Customers write their own device number on a small plate in the relay's front, and swap it when the cabinet changes. Please design that plate.

Its seat is a recess 7.4 x 20.8, 1.1 deep. From the centre of the recess's floor: two slots, 3.3 wide across the short side, run from 5.5 to 7.1 along the long side, one each way. Behind the floor, the outer face of each slot carries on as a wall at 7.1, which ends 5.6 below the floor; behind that end there is free room. A notch for a screwdriver blade, 6.0 wide, opens one short edge of the recess to the relay's side; it is as deep as the recess, so it ends level with the floor.

It must press in by thumb, stay in on a vibrating cabinet door, and come out undamaged with the blade. Nothing may stand proud of the front. Indoors, -25 to 60 °C. 100,000 a year.

The plate must clip in and out many times, so its legs need to spring and its barbs must let go. Polyamide PA6 does that; injection moulding makes plate and legs in one, with two slides for the barbs.

The plate is 7.2 x 20.5 and 1.0 thick, which leaves 0.1 below the front.

Two legs, 3 wide and 0.9 thick, stand with their outer faces 7.0 from the centre, just inside the walls at 7.1. They run the whole 5.6 to the walls' ends, because a long leg bends easily. There a barb stands out 0.45 and hooks 0.35 behind the wall. The strain is 1.5 x 0.9 x 0.35 / 5.9² = 1.4%, low enough to repeat.

The barbs slope both ways. The front slope leads them in under a thumb; the rear one lets them slide out when the blade lifts the plate, where a square barb would lock or break.

The blade also needs a gap to lift by. The notch goes no deeper than the recess's floor, so a plate with a flat underside and square edges would lie on that floor and leave none. The underside therefore has a step along each short edge, 0.5 high and 1.2 long over the full width, which takes a blade 0.4 thick. With a step at both ends, the plate still fits either way round.

CAD program (FreeCAD, mm):

```python
"""Marking plate."""

import math

import FreeCAD as App
import Part
from FreeCAD import Vector

DRAFT = 0.5
PLAY = 0.1
MOUTH = -83.3
FRONT = -90
RECESS = 1.1
PLATE = (7.2, 20.5)
PLATE_CLIP = 7
CLIP_T = 0.9
CLIP_L = MOUTH - FRONT - RECESS
STEP = (1.2, 0.5)  # length and height


def span(size, middle=0):
    return middle - size / 2, middle + size / 2


def prism(points, depth):
    """A prism over (y, z) points, reaching depth to each side of the YZ plane."""
    corners = [Vector(-depth, y, z) for y, z in points]
    outline = Part.makePolygon(corners + corners[:1])
    return Part.Face(outline).extrude(Vector(2 * depth, 0, 0))


def pad(u, v, depth, taper=DRAFT):
    """A drafted rectangular pad over the spans u and v."""
    (u0, u1), (v0, v1) = sorted(u), sorted(v)
    outlines = []
    for z in (0, depth):
        d = z * math.tan(math.radians(taper))
        outlines.append(Part.makePolygon([
            Vector(u0 + d, v0 + d, z),
            Vector(u1 - d, v0 + d, z),
            Vector(u1 - d, v1 - d, z),
            Vector(u0 + d, v1 - d, z),
            Vector(u0 + d, v0 + d, z),
        ]))
    return Part.makeLoft(outlines, True, True)


plate = pad(span(PLATE[0]), span(PLATE[1]), RECESS - PLAY)
leg = [(-CLIP_T, 0), (0, 0), (0, PLAY - CLIP_L), (0.45, -CLIP_L - 0.35), (0.45, -CLIP_L - 0.6), (-0.1, -CLIP_L - 1.7),
       (-CLIP_T, -CLIP_L - 1.7)]
for s in (1, -1):  # springy legs whose barbs slope both ways, so that the plate can be prised out
    plate = plate.fuse(prism([(s * (PLATE_CLIP + y), z) for y, z in leg], 1.5))
step = [(-STEP[0], -1), (1, -1), (1, STEP[1]), (-STEP[0], STEP[1])]
for s in (1, -1):  # steps under the short edges let a screwdriver's blade in
    plate = plate.cut(prism([(s * (PLATE[1] / 2 + y), z) for y, z in step], PLATE[0]))

result = plate.removeSplitter()
Part.show(result)
```
